We need the first reduction for a small battery toy: a worm on the motor's shaft that turns a spur wheel by one tooth per revolution and can't be driven backwards, as nothing else brakes the toy.

The wheel is acetal and has 24 straight teeth of module 0.5, 20 degrees, 12.75 mm over the tips and 2.5 mm wide. Its axis crosses the motor's at right angles, 8.875 mm away and 8.5 mm from the motor's front face.

The motor shaft is 2 mm with a knurl 0.1 mm proud, and ends 9.5 mm from that face. A boss takes up the first 1.6 mm. Speed is 5,000 rpm; torque is 0.4 mN·m running and 1.25 stalled. The mesh gets a dab of grease. 100,000 a year.

One tooth per turn means a single start with a lead of π × 0.5 = 1.57 mm. On a 6 mm pitch diameter the lead angle is atan(1.57/(π × 6)) = 4.8 degrees, shallow enough to lock. Even if friction took nothing, a stalled motor could push with only 1.25 × 2π/1.57 = 5 N, so acetal is ample. Against a wheel that is acetal too it would squeak and wear if dry, so the mesh needs its grease.

It is moulded in a tool split along the axis, with a core pin for the bore, so no thread is cut. The worm is 10 mm long and centred on the wheel, and starts 3.5 mm from the motor's face, which puts 6 mm of shaft inside it. The 1.97 mm bore grips the knurl and has a lead-in at the motor's end. Between bore and thread root 1.4 mm of wall remains. The thread is thinned by 0.1 mm for backlash and runs out in a cone at each end, so it has no thin feather edge.

CAD program (build123d, mm):

```python
"""Worm. Single start, right hand; its lead angle of 4.8 degrees locks the train.

The origin is the worm's middle, 8.5 mm from the motor's front face; +z points away from the motor.
"""

from math import pi, radians, tan
from build123d import *

PRESS_BORE = 1.97
MODULE = 0.5
PRESSURE_ANGLE = 20
WORM_PITCH_D = 6
WORM_L = 10
WORM_THINNING = 0.1
WORM_LEAD = pi * MODULE


def outline(points, plane=Plane.XY):
    """A sketch through (u, v) or (u, v, corner radius)."""
    with BuildSketch(plane) as sketch:
        Polygon(*[p[:2] for p in points], align=None)
        for u, v, r in (p for p in points if len(p) == 3):
            fillet(sketch.vertices().sort_by_distance((u, v, 0))[0], r)
    return sketch.sketch


def turned(points, place=Location(), mode=Mode.ADD):
    """Revolves a section of (radius, height) about the z axis of place."""
    plane = Plane(place)
    revolve(outline(points, Plane(plane.origin, plane.x_dir, -plane.y_dir)), Axis(plane.origin, plane.z_dir), mode=mode)


pitch_r = WORM_PITCH_D / 2
root_r, tip_r = pitch_r - 1.25 * MODULE, pitch_r + 0.9 * MODULE

def half_gap(r):
    return (WORM_LEAD / 2 + WORM_THINNING) / 2 + (r - pitch_r) * tan(radians(PRESSURE_ANGLE))

with BuildPart(mode=Mode.PRIVATE) as groove:
    with BuildLine() as path:
        Helix(WORM_LEAD, WORM_LEAD, pitch_r)
    sweep(outline([(root_r, -half_gap(root_r)), (tip_r + 0.1, -half_gap(tip_r + 0.1)), (tip_r + 0.1, half_gap(tip_r + 0.1)), (root_r, half_gap(root_r))], Plane.XZ), path.wire(), is_frenet=True)
with BuildPart() as worm:
    bore, end = PRESS_BORE / 2, WORM_L / 2
    turned([(bore + 0.3, -end), (root_r - 0.1, -end), (tip_r, 0.6 - end), (tip_r, end - 0.6), (root_r - 0.1, end), (bore, end), (bore, 0.4 - end)], Rot(0, 0, 40))
    for turn in range(-4, 4):
        with Locations((0, 0, turn * WORM_LEAD)):
            add(groove.part, mode=Mode.SUBTRACT)

result = worm.part
```
